Where a motor's encoder cable enters the housing, water must be kept out both along the cable and round the opening (IP65). The cable is 7.2 mm thick. It runs through a tube in a screwed-on clamp; the tube's bore is 9.2 mm at its outer stop, widens inward by 0.02 mm per mm, and ends 1.6 mm short of the housing wall. Measured along the cable from that stop, the cable's jacket ends at 5.7 mm, and only its four thin wires go on; the housing wall crosses the axis at 9.7 mm, and the wall's normal stands at 40° to the cable. The wall has a 6.8 by 4.8 mm opening there, the wider way level. In assembly a 6.25 by 4.15 mm plug has to be threaded through your part. Plan for 10,000 a year, with some gear grease about.

One soft piece can seal on the cable, the tube and the wall if it is squeezed at each. I choose nitrile rubber for the grease, pressed in a shut mould.

It is a sleeve with a 7 mm bore, so it grips the 7.2 mm cable. The outside is 9.5 mm, up to 0.3 mm larger than the tube and most tightly held near the outer stop. The plug is 7.5 mm across its corners, so the rubber has to stretch a little as it passes.

The inner end is cut at the wall's slant and stands 0.4 mm too far, measured square to the wall. When the clamp is screwed down, the stop pushes this end against the housing. The slanted ring meets the wall as an oval that surrounds the whole opening. A square-cut end would touch at one edge only.

CAD program (FreeCAD, mm):

```python
"""Encoder bush. It grips the cable, and its slanted end seals on the cap, which is the housing here, round the wires' way.

z runs outward along the cable, and the tube's outer stop is at z = -1.3.
"""

import FreeCAD as App
import Part
from FreeCAD import Vector

BODY_D = 38
FRAME_Z = 28.5
GASKET_SET = 0.8
DRAFT = 1
CAP_H = FRAME_Z - GASKET_SET
OUTLET_Y, OUTLET_Z, OUTLET_ANGLE = -27.25, 19.35, 39
CLAMP_WALL = 1.3
NOZZLE_L = 16
BUSH_D = 9.2
BUSH_SQUEEZE = 0.4
BUSH_BORE, BUSH_GROW = 7, 0.15  # the bush is moulded small on its cable and large in its seat


def tube(outside, bore, start, end):
    base = Vector(0, 0, start)
    return Part.makeCylinder(outside / 2, end - start, base).cut(Part.makeCylinder(bore / 2, end - start, base))


OUTLET = App.Placement(Vector(0, OUTLET_Y, OUTLET_Z), App.Rotation(Vector(1, 0, 0), 90 - OUTLET_ANGLE))


def cap_front(gap):
    """The cap's drafted front face, as the clamp and its bush see it, moved out by gap."""
    wall = App.Placement(Vector(0, -BODY_D / 2 - gap, CAP_H), App.Rotation(Vector(1, 0, 0), 90 + DRAFT))
    return OUTLET.inverse() * wall


bush = tube(BUSH_D + 2 * BUSH_GROW, BUSH_BORE, -CLAMP_WALL - NOZZLE_L, -CLAMP_WALL)
outside_cap = Part.makeBox(80, 80, 40, Vector(-40, -40, 0))
outside_cap = outside_cap.transformed(cap_front(-BUSH_SQUEEZE).toMatrix())

result = bush.common(outside_cap)
Part.show(result)
```
